Left-hand thruster of a small underwater vehicle: we need its propeller. Seen from astern it turns clockwise to drive ahead, and it also runs in reverse.

It slides onto a plastic stem of 11.95 mm diameter with one flat, 5.15 mm from the axis. A shoulder of 14 mm diameter stops it at the front and a circlip holds it at the back, 14 mm apart. Around it is a duct with a bore of 69 mm, on the same axis; the stem has 0.1 mm of play in its bearing.

The drive gives 0.25 N m at 4,000 rpm and slips at 0.3 N m. We hope for 20 N of thrust. The water carries sand and weed. Customers change propellers themselves, so it must come off without a press. We need 400 of this hand a year.

Twisted blades repeat exactly from a mould, and 400 a year keeps one in use, so I mould the propeller in nylon with 30% glass. It doesn't corrode and stands sand.

Clockwise from astern means a right-handed helix. A pitch of 50 mm at 4,000 rpm gives 3.3 m/s of ideal advance, enough for a slow vehicle. Three blades reach 66.5 mm across, which leaves about 1.25 mm to the duct, well over the bearing's play. They are widest, about 25 mm, at a radius of 25. Measured along the axis, they thin from 2.6 mm at a radius of 13 to 1.2 at the tip. Both edges are alike, because it also runs astern.

The hub is 17 mm across and 14 long, to fit between shoulder and clip, and tapers slightly to both ends for the mould. Its bore is 12 mm with a flat at 5.2, so it slides on by hand. At 0.3 N m half the flat carries about 150 N on 37 mm², or 4 MPa. Small cones at both ends of the bore lead it on.

The part in build123d (millimetres):

```python
"""Left propeller."""

import math
from build123d import *

PROP_PITCH, PROP_HUB_D, PROP_L, PROP_BORE, PROP_FLAT, PROP_LEAD, BLADES = 50, 17, 14, 12, 5.2, 0.8, 3
BLADE_ROWS = [(6.5, 4, 3), (13, 8.5, 2.6), (19, 11.5, 2.2), (25, 12, 1.9), (30, 9.5, 1.6), (33, 4, 1.2)]  # radius, half width, thickness
UP = (Align.CENTER, Align.CENTER, Align.MIN)


def frame(origin, z_dir, x_dir=None):
    return Plane(origin=origin, z_dir=z_dir, x_dir=x_dir).location


def profile(*points):
    """Half section of a turned piece from corners (diameter, z); a third number is a chamfer or, if negative, a radius."""
    with BuildSketch() as half:
        with BuildLine():
            Polyline([(p[0] / 2, p[1]) for p in points], close=True)
        make_face()
        for d, z, size in (p for p in points if len(p) == 3):
            corner = half.vertices().sort_by_distance((d / 2, z, 0))[0]
            chamfer(corner, size) if size > 0 else fillet(corner, -size)
    return Plane.XZ * half.sketch


def d_shape(d, flat):
    """A round with one flat, which lies that far from the centre on +X."""
    with BuildSketch() as shape:
        Circle(d / 2)
        with Locations((flat + d / 2, 0)):
            Rectangle(d, d, mode=Mode.SUBTRACT)
    return shape.sketch


def chord(row, hand, more=0):
    """The two ends of a blade's section, on the helix of the propeller's pitch."""
    r, half, _ = row
    return [Vector(r, side * (half + more), hand * side * (half + more) * PROP_PITCH / (2 * math.pi * r)) for side in (-1, 1)]


def blade(hand):
    sections, edge = [], Vector(0, 0, 0.5)
    for row in BLADE_ROWS:
        (a, b), belly = chord(row, hand), Vector(0, 0, row[2] / 2)
        sections.append(Wire([Edge.make_three_point_arc(a + edge, (a + b) / 2 + belly, b + edge), Edge.make_line(b + edge, b - edge), Edge.make_three_point_arc(b - edge, (a + b) / 2 - belly, a - edge), Edge.make_line(a - edge, a + edge)]))
    return Solid.make_loft(sections)


hand = 1

with BuildPart() as screw:
    revolve(Rot(0, 0, 60) * profile((0, -PROP_L / 2), (PROP_HUB_D - 0.3, -PROP_L / 2), (PROP_HUB_D, 0), (PROP_HUB_D - 0.3, PROP_L / 2), (0, PROP_L / 2)), Axis.Z)
    with PolarLocations(0, BLADES):
        add(blade(hand))
    extrude(d_shape(PROP_BORE, PROP_FLAT), amount=PROP_L, both=True, mode=Mode.SUBTRACT)
    with Locations(*[frame((0, 0, end * (PROP_L / 2 - PROP_LEAD)), (0, 0, end)) for end in (-1, 1)]):
        Cone(PROP_BORE / 2 + 0.1, PROP_BORE / 2 + 0.6, PROP_LEAD, align=UP, mode=Mode.SUBTRACT)

result = screw.part
```
